Inside a robot's wrist, a short shaft takes the drive from a belt pulley to a strain wave reducer. These parts sit on it, in mm from the inner face of the first bearing:

- 0 to 5: ball bearing, 6 mm bore, inner ring about 8.2 mm across
- 11.3 to 24.7: wave generator, 10 mm bore, 3 mm keyway
- 24.7 to 29.7: ball bearing, 10 mm bore
- 29.7 to 34: seal sleeve, 10 mm bore
- 34 to 44.3: pulley, 10 mm bore, 3 mm keyway, with a washer seat sunk into its end, at 43

The last four must be clamped together from the pulley's end, and all of them are fitted from there. The motor's peak is 1.9 N m, the belt pulls sideways with up to 250 N at 39 mm, and the generator pushes along the axis with 74 N. Speed reaches 5,800 rpm.

The bores set most diameters, so the work is in the shoulders. The shaft is turned from C45 bar and blackened, and its journals are ground in one holding so that they run true at 5,800 rpm.

A 13 mm collar ends at 11.3 mm, and the generator rests on it. Generator, bearing, sleeve and pulley are then clamped by one M4 screw in the shaft's end. The shaft stops at 42.6 mm, 0.4 mm short of the washer's seat, so the washer presses on the pulley and not on the shaft. Beside the small bearing the shoulder is only 8 mm across and touches just the inner ring.

Two keyseats take 3 x 3 x 8 keys. The generator's is the weakest place: the first bearing's 121 N at 19 mm gives 2.3 N m, about 43 MPa in the 8.2 mm of steel left there. C45 bears that for good, even with the notch of the keyseat.

CAD program (OpenSCAD, mm):

```openscad
/* Bend shaft, along z from the wrist's centre, with the pulley's end up. The first bearing's inner face, from which the brief measures, lies at z = 29.3. */

$fn = 96;
eps = 0.1;

LEAD_IN = 0.5;  // chamfer on turned edges and the mouths of seats
SHOULDER_LEAD = 0.3;  // chamfer on the low shoulder behind the first bearing
DRILL_POINT = 140;

KEYWAY = 1.8;  // DIN 6885: depth in the shaft

CUP_BOSS = 28.3;
GENERATOR_HUB = 40.6;
BELT_SHAFT = 10;
BELT_KEY = [3, 8];  // width, length
PULLEY_SEAT = 59;  // outer face of the bearing behind each driven pulley
PULLEY_FACE = 10.3;
BELT_SEAL = [13, 19, 3];  // a lip seal between each belt and its grease room: shaft, outside, width
BELT_SEAL_AT = PULLEY_SEAT + 0.8;
PULLEY_LOW = BELT_SEAL_AT + BELT_SEAL[2] + 0.5;
PULLEY_TOP = PULLEY_LOW + PULLEY_FACE;
PULLEY_WASHER = PULLEY_TOP - 1.3;
JOURNAL = 0.02;  // a bearing's journal is a sliding fit, this much under its bore; the ring is set in retaining compound
CUP_BEARING = CUP_BOSS + 1;
CLAMP_TOP = CUP_BEARING + 5;
SHAFT_START = CUP_BEARING + 0.3;
SHAFT_END = PULLEY_WASHER - 0.4;

CUP_JOURNAL = 6 - JOURNAL;
SHOULDER = 8;
SHOULDER_TOP = CLAMP_TOP + 1.5;
COLLAR = 13;
BELT_JOURNAL = BELT_SHAFT - JOURNAL;

// thread in the shaft's end
THREAD = 4;
THREAD_PITCH = 0.7;
THREAD_CORE = 3.3;
THREAD_DEPTH = 8;

GENERATOR_KEY = 47;
PULLEY_KEY = PULLEY_LOW + BELT_KEY[1] / 2;


module turned_shaft() {
    rotate_extrude()
        polygon([
            [0, SHAFT_START],
            [CUP_JOURNAL / 2 - LEAD_IN, SHAFT_START],
            [CUP_JOURNAL / 2, SHAFT_START + LEAD_IN],
            [CUP_JOURNAL / 2, CLAMP_TOP],
            [SHOULDER / 2 - SHOULDER_LEAD, CLAMP_TOP],
            [SHOULDER / 2, CLAMP_TOP + SHOULDER_LEAD],
            [SHOULDER / 2, SHOULDER_TOP],
            [COLLAR / 2 - LEAD_IN, SHOULDER_TOP],
            [COLLAR / 2, SHOULDER_TOP + LEAD_IN],
            [COLLAR / 2, GENERATOR_HUB - LEAD_IN],
            [COLLAR / 2 - LEAD_IN, GENERATOR_HUB],
            [BELT_JOURNAL / 2, GENERATOR_HUB],
            [BELT_JOURNAL / 2, SHAFT_END - LEAD_IN],
            [BELT_JOURNAL / 2 - LEAD_IN, SHAFT_END],
            [0, SHAFT_END]
        ]);
}

// A round-ended key along z, its floor in the shaft's +x side.
module key(width, length, z) {
    translate([BELT_SHAFT / 2 - KEYWAY, 0, z])
        rotate([0, 90, 0])
            linear_extrude(width)
                hull()
                    for (side = [-1, 1])
                        translate([side * (length - width) / 2, 0])
                            circle(d = width);
}

// Threads are plain, at the major diameter; the tap drill runs on three pitches.
module tapped_hole(d, core, pitch, depth) {
    end = depth + 3 * pitch;
    tip = core / 2 / tan(DRILL_POINT / 2);
    rotate_extrude()
        polygon([
            [0, eps],
            [0, -end - tip],
            [core / 2, -end],
            [core / 2, -depth],
            [d / 2, -depth],
            [d / 2, eps]
        ]);
}

difference() {
    turned_shaft();
    for (z = [GENERATOR_KEY, PULLEY_KEY])
        key(BELT_KEY[0], BELT_KEY[1], z);
    translate([0, 0, SHAFT_END])
        tapped_hole(THREAD, THREAD_CORE, THREAD_PITCH, THREAD_DEPTH);
}
```
